A drone's arm is locked open by a lever that folds down along the arm's tube. This part stops the lever and keeps it from springing open in flight. Datum: the tube's axis, and the end face of the fitting that holds the tube.

- The tube is 50 mm outside, carbon fibre, and may not be drilled. The fitting is 57 mm across.
- The lever is 17 mm thick, centred on the tube's axis. Shut, its toe must rest 27.5 mm from the axis, 14 to 21 mm from the fitting.
- Shut, the lever's straight back lies parallel to the tube, 54 mm from its axis.
- Closing the lever must engage the part by itself; one finger, at most 15 N, frees it.
- It must be adjustable round the tube.
- Rain, sun, vibration. 400 a year.

The catch needs a clamp, a stop and a spring in one piece, which nylon powder printing gives without tooling. It is built with the tongue along the layers, since that is where it flexes.

A collar 24 mm wide butts on the fitting. Its 2.5 mm wall puts its outside at 27.5 mm from the axis, exactly where the toe must rest. A 2 mm slit and one M3 screw clamp it, so the tube needs no hole.

The tongue is 12 mm wide and 2.5 mm thick, and passes 0.4 mm above the lever. Its square barb starts at 54.6 mm, 0.6 behind the lever's back, and drops 2.0 mm behind it. Lifting it that far over a free length of 27 mm takes about 8 N and strains the nylon by 1%. A ramp under the tip lets the closing lever raise it, and the upturned end suits a finger.

The model, in FreeCAD:

```python
"""Latch catch. A slit collar that butts on the fitting; the tube lies along y, and y = 0 is the collar's middle, 12 mm from the fitting's end face. The closing lever lifts its tongue, whose square barb then drops behind the lever's back."""

import math

import FreeCAD as App
import Part
from FreeCAD import Vector

SIDES = (-1, 1)
LEAD_IN = 0.5  # chamfer at the mouth of a bore
CLEAR = {3: 3.4, 4: 4.5, 5: 5.5, 6: 6.6, 8: 8.4}
TUBE_D = 50
LEVER_H = 17
LEVER_BACK, BARB_PLAY = 54, 0.6  # locked, the back of the lever's tail lies along the tube, so far from its axis, and the barb drops just behind it
CATCH_W = 24
CATCH_WALL = 2.5
CATCH_SCREW_X = -32
CATCH_EAR_H = 11
CATCH_SLIT = 2
TONGUE_W, TONGUE_T, TONGUE_Z, TONGUE_REACH, BARB_X, BARB = 12, 2.5, LEVER_H / 2 + 0.4, 67, LEVER_BACK + BARB_PLAY, 2.4


def outline(corners, y):
    """A face through corners (x, z, radius), square to the y axis."""
    points = [Vector(x, y, z) for x, z, radius in corners]
    arcs, ends = [], []
    for i, p in enumerate(points):
        radius = corners[i][2]
        if not radius:
            arcs.append(None)
            ends.append((p, p))
            continue
        u = (points[i - 1] - p).normalize()
        v = (points[(i + 1) % len(points)] - p).normalize()
        half = u.getAngle(v) / 2
        reach = radius / math.tan(half)
        start, end = p + u * reach, p + v * reach
        middle = p + (u + v).normalize() * (radius / math.sin(half) - radius)
        arcs.append(Part.Arc(start, middle, end).toShape())
        ends.append((start, end))
    edges = []
    for i, arc in enumerate(arcs):
        if arc:
            edges.append(arc)
        edges.append(Part.LineSegment(ends[i][1], ends[(i + 1) % len(ends)][0]).toShape())
    return Part.Face(Part.Wire(edges))


def lead_in(at, along, d):
    """The chamfer at the mouth of a bore that goes in from a point."""
    return Part.makeCone(d / 2 + LEAD_IN, d / 2 - LEAD_IN, 2 * LEAD_IN, at, along)


CATCH_R = TUBE_D / 2 + CATCH_WALL

top = TONGUE_Z + TONGUE_T
tongue = [(CATCH_R - 5, TONGUE_Z, 0), (BARB_X, TONGUE_Z, 0), (BARB_X, TONGUE_Z - BARB, 0), (BARB_X + 1.5, TONGUE_Z - BARB, 0), (TONGUE_REACH, top - 1, 0),
          (TONGUE_REACH, top + 1.5, 1), (TONGUE_REACH - 6, top, 4), (CATCH_R, top, 4), (CATCH_R - 7, top + 5, 0)]
ear_x0, ear_x1 = CATCH_SCREW_X + 2 - 7, CATCH_SCREW_X + 2 + 7
ear = [(ear_x0, -CATCH_EAR_H / 2, 2), (ear_x1, -CATCH_EAR_H / 2, 2), (ear_x1, CATCH_EAR_H / 2, 2), (ear_x0, CATCH_EAR_H / 2, 2)]

catch = Part.makeCylinder(CATCH_R, CATCH_W, Vector(0, -CATCH_W / 2, 0), Vector(0, 1, 0))
catch = catch.fuse(outline(ear, -CATCH_W / 2).extrude(Vector(0, CATCH_W, 0))).removeSplitter()
catch = catch.fuse(outline(tongue, -TONGUE_W / 2).extrude(Vector(0, TONGUE_W, 0))).removeSplitter()

# bore
catch = catch.cut(Part.makeCylinder(TUBE_D / 2, 2 * CATCH_W, Vector(0, -CATCH_W, 0), Vector(0, 1, 0)))
for s in SIDES:
    catch = catch.cut(lead_in(Vector(0, s * CATCH_W / 2, 0), Vector(0, -s, 0), TUBE_D))

# slit
catch = catch.cut(Part.makeBox(50, 2 * CATCH_W, CATCH_SLIT, Vector(-50, -CATCH_W, -CATCH_SLIT / 2)))

# screw hole
catch = catch.cut(Part.makeCylinder(CLEAR[3] / 2, 2 * CATCH_EAR_H, Vector(CATCH_SCREW_X, 0, -CATCH_EAR_H)))

result = catch.removeSplitter()
Part.show(result)
```
